A shear's hand lever needs a removable arm that slides over a steel stub 19.7 mm in diameter and 55 mm long, with a 1.2 mm root radius, and rests on the collar at its foot. Measured from that collar, an M8 bolt enters the stub's tapped hole at 28 mm, on the rear side, and the hand pulls 250 N at 403 mm, on a soft closed sleeve whose 75 mm deep bore covers the far end and suits a 25 mm diameter. It must come off with one spanner, and 2,000 a year are wanted at low cost.

Stock steel tube does this job with almost no work. I choose 25 × 2.5 mm in S235: the 20 mm bore fits the stub, and the outside fits the sleeve. The highest bending is where the stub ends, 348 mm from the hand: 250 N × 348 mm = 87 Nm, over a section modulus of 906 mm³, gives 96 MPa.

The tube is sawn to 439 mm, which puts the hand where it is wanted. Its bore is sized at the stub's end, and the mouth is countersunk to 22.5 mm to clear the root radius and sit flat on the collar.

One 9 mm hole goes through the rear wall only. At 2.5 mm the wall is too thin to tap, so the bolt passes freely and threads into the stub. Paint finishes it.

CAD program (OpenSCAD, mm):

```openscad
// Handle.

$fn = 96;

LEVER_L = 442;
TUBE_D = 25;
TUBE_WALL = 2.5;
GRIP_END = 3;
TUBE_MOUTH = 22.5;
HANDLE_BOLT_UP = 28;
HANDLE_HOLE = 9;

eps = 0.01;

module handle() {
    length = LEVER_L - GRIP_END;
    bore_r = TUBE_D / 2 - TUBE_WALL;
    chamfer = TUBE_MOUTH / 2 - bore_r;

    rotate_extrude()
        polygon([
            [TUBE_MOUTH / 2, 0],
            [TUBE_D / 2, 0],
            [TUBE_D / 2, length],
            [bore_r, length],
            [bore_r, chamfer]
        ]);
}

module bolt_hole() {
    translate([-TUBE_D / 2 - eps, 0, HANDLE_BOLT_UP])
        rotate([0, 90, 0])
            cylinder(d = HANDLE_HOLE, h = TUBE_D / 2 + eps);
}

difference() {
    handle();
    bolt_hole();
}
```
